Between a robot's elbow and its forearm sits a short rotating piece, which also lets the wrist's cables through. Yearly need: 200.

Datum: its back face, on the axis of rotation.
- Behind: a reducer's output, 85 mm across, sixteen M4 on a 77 mm circle, one 4 mm pin on a 60 mm circle. The screws go in from the front.
- A 27 mm plastic cable sleeve passes through the centre, on three M3 on a 40 mm circle.
- A ball bearing, 100 × 125 × 13, sits from 42 to 55 mm; its inner ring is pressed on from behind.
- A face seal for a 120 mm shaft runs at 57 mm.
- Ahead: the forearm, at 186 mm, centred on 120 mm, six M6 on a 107 mm circle, one 4 mm dowel.
- A stop peg with a 38 mm round foot, 6 mm thick, points outward at 85 mm, on two M6 26 mm apart.
- The elbow's fixed ring surrounds the piece up to 57 mm. At the joint's zero, a 3 mm blade gauge lies in a notch in the ring's face and one in this piece, a quarter turn from the peg.
- Load: 330 N m of bending at the bearing, 127 N m of torque.

Nearly every interface is round and on one axis, so I turn the neck from 6061-T6 bar and drill it from both ends and from the side.

The bore is 88 mm. The sixteen screw heads span 77 + 7 = 84 mm, so they and their key go in from the front. A 10 mm web at the back carries them and the sleeve, ahead of a 3 mm deep recess that centres the reducer's output.

The outside rises in steps toward the front: 99 mm relief, 100 mm journal, 106 mm shoulder, then 120 mm. The bearing slides freely over the relief and grips only on its seat. The relief is the thinnest tube, with a 5.5 mm wall. Its section modulus is about 35,800 mm³, so 330 N m gives 9 MPa.

The peg's foot sits in a 38 mm round seat, milled 54 mm from the axis. The seat's wall takes the sideways push, and the two screws only hold the peg down.

CAD program (build123d, mm):

```python
"""Neck."""

import math
from typing import NamedTuple
from build123d import *

FOREARM_LENGTH = 690
LEAD = 0.5
SLIP = 0.03
K5 = 0.01
PITCH = {3: 0.5, 4: 0.7, 5: 0.8, 6: 1, 8: 1.25, 10: 1.5, 12: 1.75, 14: 1.5, 16: 1.5, 20: 1.5}  # M14 to M20 are fine threads
TAP_DRILL = {3: 2.5, 4: 3.3, 5: 4.2, 6: 5, 8: 6.8, 10: 8.5, 12: 10.2, 14: 12.5, 16: 14.5, 20: 18.5}
CLEARANCE = {3: 3.4, 4: 4.5, 5: 5.5, 6: 6.6, 8: 9, 10: 11, 12: 13.5, 16: 18}
COUNTERBORE = {3: 6.5, 4: 8, 5: 9.5, 6: 11, 8: 14.5, 10: 18, 16: 33}
DOWELS = {4: 12, 6: 16, 8: 20, 10: 30}
DOWEL_FLOAT = 0.5  # how far a dowel may lie off the middle of its slot, each way
CENTRE = ((0, 0),)


def polar(r, angle):
    return r * math.cos(math.radians(angle)), r * math.sin(math.radians(angle))


def circle_of(d, count, first=0):
    return tuple(polar(d / 2, first + k * 360 / count) for k in range(count))


class Facing(NamedTuple):
    """A flat face at height z of a frame; out is +1 if it looks along the frame's z, -1 if against it."""
    frame: Plane
    z: float
    out: int

    def at(self, x=0, y=0, deep=0):
        return self.frame.location * Pos(x, y, self.z - self.out * deep) * Rot(90 - 90 * self.out, 0, 0)

    def under(self, deep):
        return Facing(self.frame, self.z - self.out * deep, self.out)


class Holes(NamedTuple):
    """A pattern of holes. kind: "clear" for a screw of size d, "tap", "tap through", "ream" or "drill"; sink: depth of a counterbore."""
    side: Facing
    spots: tuple
    kind: str
    d: float
    depth: float
    sink: float = 0

    def seats(self):
        return [self.side.at(x, y, self.sink) for x, y in self.spots]


class Bore(NamedTuple):
    """A round, flat-bottomed seat with a lead-in."""
    side: Facing
    d: float
    depth: float
    at: tuple = (0, 0)
    lead: float = LEAD


class Recess(NamedTuple):
    """A flat-bottomed seat with two round ends."""
    side: Facing
    centres: tuple
    width: float
    depth: float

    def ends(self):
        return self.centres


class DowelSlot(NamedTuple):
    """Takes a dowel beside a pilot or a first dowel. It points at that one, so it holds the angle and leaves their distance free"""
    side: Facing
    pair: tuple
    d: float
    depth: float

    @property
    def width(self):
        return self.d + SLIP

    def ends(self):
        first, second = (Vector(spot) for spot in self.pair)
        return [tuple(second + (second - first).normalized() * way * DOWEL_FLOAT)[:2] for way in (-1, 1)]


class Mark(NamedTuple):
    """A radial notch between two radii. At a joint's zero, a blade gauge of their width lies in the notches of both its sides"""
    side: Facing
    angle: float
    radii: tuple
    width: float
    depth: float = 1.5

    def ends(self):
        return [polar(r, self.angle) for r in self.radii]


SMALL_MARK = 3
FLAT = Plane.XY


def radial(angle, z):
    """A frame on the z axis that looks outward at an angle; its x is the piece's z."""
    return Plane((0, 0, z), x_dir=(0, 0, 1), z_dir=(*polar(1, angle), 0))


CARRIER_PILOT = 3
POST_X = 294
POST_SEAT_R = 54
POST_FOOT = (38, 6)
POST_SPOTS = ((0, 13), (0, -13))
WAVE_OUT_D = 85
WAVE_REACH = 52
WAVE_OUT_SPOTS = circle_of(77, 16)
SLEEVE_SPOTS = circle_of(40, 3)
WAVE_PIN = 4
WAVE_PIN_SPOTS = circle_of(60, 1, 180)
WAVE_WEB = 10
SLEEVE_D = 27


def wave_output_features(frame):
    """Pilot, bolt holes, dowel hole and sleeve seat of the piece that lies on a strain-wave unit's output."""
    inner, outer = Facing(frame, CARRIER_PILOT - WAVE_REACH, 1), Facing(frame, -WAVE_REACH - WAVE_WEB, -1)
    return {"pilot": Bore(inner, WAVE_OUT_D, CARRIER_PILOT), "sleeve seat": Bore(outer, SLEEVE_D + 0.2, WAVE_WEB),
            "dowel": Holes(outer, WAVE_PIN_SPOTS, "ream", WAVE_PIN, WAVE_WEB + 1),
            "bolts": Holes(outer, WAVE_OUT_SPOTS, "clear", 4, WAVE_WEB), "sleeve taps": Holes(outer, SLEEVE_SPOTS, "tap through", 3, WAVE_WEB)}


J4_RING_END = 266
J4_SEAT_X = 160
J4_BEARING = (100, 125, 13)
J4_BEARING_X = 251
NECK_PCD = 107
NECK_TUBE_D = 120
NECK_TUBE_BORE = 88
NECK_END = -295
NECK_X = J4_SEAT_X + WAVE_REACH - CARRIER_PILOT  # its back face, from the axis of the elbow joint
NECK_LENGTH = FOREARM_LENGTH + NECK_END - NECK_X
NECK_STEPS = ((J4_BEARING[0] - 1, J4_BEARING_X - 1 - NECK_X), (J4_BEARING[0] + K5, J4_BEARING_X + J4_BEARING[2] - NECK_X),
              (J4_BEARING[0] + 6, J4_RING_END + 1 - NECK_X))  # relief, journal and shoulder of the bearing: diameter, end
J4_IN_NECK = Plane((0, 0, CARRIER_PILOT - WAVE_REACH), x_dir=(1, 0, 0), z_dir=(0, 0, -1))  # the neck's z runs forward from its back face
POST_SIDE = Facing(radial(0, POST_X - NECK_X), POST_SEAT_R, 1)
NECK = wave_output_features(J4_IN_NECK) | {
    "end taps": Holes(Facing(FLAT, NECK_LENGTH, 1), circle_of(NECK_PCD, 6, 90), "tap", 6, 14),
    "end dowel": Holes(Facing(FLAT, NECK_LENGTH, 1), circle_of(NECK_PCD, 1), "ream", WAVE_PIN, DOWELS[WAVE_PIN] / 2),
    "zero mark": Mark(Facing(radial(90, J4_RING_END - NECK_X), NECK_TUBE_D / 2, 1), 0, (12, 22), SMALL_MARK),
    "post seat": Bore(POST_SIDE.under(-POST_FOOT[1]), POST_FOOT[0], POST_FOOT[1], lead=0),
    "post taps": Holes(POST_SIDE, POST_SPOTS, "tap through", 6, POST_SEAT_R - NECK_TUBE_BORE / 2 + 3.5)}


def slot(start, end, width):
    with BuildSketch() as outline:
        SlotCenterPoint((Vector(start) + Vector(end)) / 2, end, width)
    return outline.sketch


def polygon(points, plane=FLAT):
    """A closed outline through (x, y) or (x, y, corner radius)."""
    with BuildSketch(plane) as outline:
        Polygon(*(p[:2] for p in points), align=None)
        for x, y, radius in (p for p in points if len(p) == 3):
            fillet(outline.vertices().sort_by_distance((x, y, 0))[0], radius)
    return outline.sketch


def turn(*profile, frame=FLAT, mode=Mode.ADD):
    """Revolves an outline of (radius, z) about the frame's z."""
    revolve(frame.location * polygon(profile, Plane.XZ), Axis(frame.origin, frame.z_dir), mode=mode)


def slab(frame, outline, z0, z1, mode=Mode.ADD, draft=0):
    """Extrudes an outline from z0 to z1 of a frame; with draft it narrows toward z1."""
    extrude(frame.offset(z0).location * outline, abs(z1 - z0), dir=frame.z_dir * math.copysign(1, z1 - z0), taper=draft, mode=mode)


def rod(frame, d, z0, z1, spots=CENTRE, mode=Mode.ADD, draft=0):
    """Round bosses or holes from z0 to z1 of a frame; with draft they narrow toward z1."""
    height, side = abs(z1 - z0), Facing(frame, (z0 + z1) / 2, 1 if z1 > z0 else -1)
    with Locations(*(side.at(x, y) for x, y in spots)):
        if draft:
            Cone(d / 2, d / 2 - height * math.tan(math.radians(draft)), height, mode=mode)
        else:
            Cylinder(d / 2, height, mode=mode)


def drilled_depth(holes):
    """How deep the full diameter of the drill goes: past the thread or the reamed length."""
    return holes.depth + {"tap": 3 * PITCH.get(holes.d, 0), "ream": 0.6}.get(holes.kind, 0)


def machine(*features):
    """Cuts seats, hole patterns, dowel slots and zero marks into the part that is being built."""
    for feature in features:
        frame, z, out = feature.side
        if isinstance(feature, (Mark, DowelSlot, Recess)):
            slab(frame, slot(*feature.ends(), feature.width), z + out, z - out * feature.depth, Mode.SUBTRACT)
            continue
        if isinstance(feature, Bore):
            rod(frame, feature.d, z, z - out * feature.depth, [feature.at], Mode.SUBTRACT)
            if feature.lead:
                rod(frame, feature.d + 2 * feature.lead, z, z - out * feature.lead, [feature.at], Mode.SUBTRACT, 45)
            continue
        d = CLEARANCE[feature.d] if feature.kind == "clear" else feature.d
        rod(frame, d, z, z - out * feature.depth, feature.spots, Mode.SUBTRACT)
        if feature.kind in ("tap", "ream"):
            pilot = TAP_DRILL[d] if feature.kind == "tap" else d - 0.2
            rod(frame, pilot, z, z - out * drilled_depth(feature), feature.spots, Mode.SUBTRACT)
        if feature.sink:
            rod(frame, COUNTERBORE[feature.d], z, z - out * feature.sink, feature.spots, Mode.SUBTRACT)


outer, bore, web = NECK_TUBE_D / 2 - SLIP / 2, NECK_TUBE_BORE / 2, CARRIER_PILOT + WAVE_WEB
(relief, a), (journal, b), (shoulder, c) = ((d / 2, z) for d, z in NECK_STEPS)
with BuildPart() as neck:
    turn((0, 0), (relief - LEAD, 0), (relief, LEAD), (relief, a - 2), (journal, a), (journal, b), (shoulder, b), (shoulder, c), (outer - LEAD, c), (outer, c + LEAD),
         (outer, NECK_LENGTH - LEAD), (outer - LEAD, NECK_LENGTH), (bore + 1, NECK_LENGTH), (bore, NECK_LENGTH - 1), (bore, web), (0, web))
    machine(*NECK.values())

result = neck.part
```
